In the table drive of a hand-operated tool grinder, this gear takes the turning of the handwheel's shaft to a parallel 12 mm pinion shaft, 43.5 mm away, and its rear end also keeps that shaft from sliding back, with about 0.2 mm of play. Measured forward from the end face of the pinion shaft's front bearing, the driving gear, of module 1.5 with 24 teeth, lies from 10.2 to 22.2 mm, the pinion shaft ends at 22.2 mm, and a fixed plate stands at 24.2 mm; to one side a wall stands 33 mm from the shaft's axis. The driving gear brings at most 1.56 N m, in both directions and at hand speed, the gears are greased twice a year behind a sheet cover, and 300 are needed a year.

Centre distance and module settle the teeth: 2 x 43.5 / 1.5 - 24 = 34. The tip circle is then 54 mm, which leaves 6 mm to the wall beside it. The teeth are 12 mm wide, like those of the driving gear.

The tooth force is only 1.56 N m / 18 mm = 87 N, so plain C45 does without hardening. The blank is turned and reamed, then hobbed.

A hub of 20 mm diameter runs 10 mm back from the teeth and ends 0.2 mm before the bearing, so it locates the shaft without a separate collar. It also gives a place for a 4 mm cross pin clear of the teeth. The gear passes on 1.56 x 34 / 24 = 2.2 N m. Across the 12 mm shaft that puts 184 N on each of the pin's two sections, or 15 N/mm², and the pin has no play when the table reverses.

CAD program (CadQuery, mm):

```python
"""Reduction gear. Its origin is the middle of the teeth's front face, 22.2 mm forward of the bearing's end face, and z points forward."""

from math import acos, cos, degrees, pi, radians, sin, tan
import cadquery as cq

ORIGIN = (0, 0, 0)
MODULE, BACKLASH, GEAR_FACE, GEAR_HUB, GEAR_HUB_D, GEAR_BORE, GEAR_PIN_D = 1.5, 0.1, 12, 10, 20, 12, 4
WHEEL_TEETH = 34


def polar(r, angle):
    return r * cos(radians(angle)), r * sin(radians(angle))


def gear_outline(teeth):
    """20 degree involute teeth, the first on +x."""
    pitch_r = MODULE * teeth / 2
    base_r, root_r, tip_r = pitch_r * cos(radians(20)), pitch_r - 1.25 * MODULE, pitch_r + MODULE

    def half_angle(r):
        pressure = acos(min(base_r / r, 1))
        return degrees((pi * MODULE / 2 - BACKLASH) / (2 * pitch_r) + tan(radians(20)) - radians(20) - tan(pressure) + pressure)

    start_r = max(base_r, root_r)
    radii = [start_r + (tip_r - start_r) * (k / 4) ** 1.5 for k in range(5)]
    root_angle = half_angle(root_r)
    sketch = cq.Workplane("XY").moveTo(*polar(root_r, -root_angle))
    for middle in (360 * k / teeth for k in range(teeth)):
        rising = [polar(r, middle - half_angle(r)) for r in radii]
        falling = [polar(r, middle + half_angle(r)) for r in reversed(radii)]
        if root_r < base_r:
            sketch = sketch.lineTo(*rising[0])
        sketch = (
            sketch.spline(rising[1:], includeCurrent=True)
            .threePointArc(polar(tip_r, middle), falling[0])
            .spline(falling[1:], includeCurrent=True)
        )
        if root_r < base_r:
            sketch = sketch.lineTo(*polar(root_r, middle + root_angle))
        sketch = sketch.threePointArc(
            polar(root_r, middle + 180 / teeth), polar(root_r, middle + 360 / teeth - root_angle)
        )
    return sketch.close()


GEAR_PIN_Z = GEAR_FACE + GEAR_HUB / 2
teeth = WHEEL_TEETH

hub = cq.Workplane("XY").circle(GEAR_HUB_D / 2).extrude(-GEAR_FACE - GEAR_HUB)
pin_hole = (
    cq.Workplane("YZ", origin=(0, 0, -GEAR_PIN_Z))
    .circle(GEAR_PIN_D / 2)
    .extrude(GEAR_HUB_D, both=True)
)

gear = (
    gear_outline(teeth)
    .extrude(-GEAR_FACE)
    .union(hub)
    .faces("<Z")
    .workplane(origin=ORIGIN)
    .hole(GEAR_BORE)
)
gear = gear.faces("<Z").edges().chamfer(0.5)
gear = gear.faces(">Z").edges("%CIRCLE").edges(cq.selectors.RadiusNthSelector(0)).chamfer(0.5)
gear = gear.cut(pin_hole)

result = gear
```
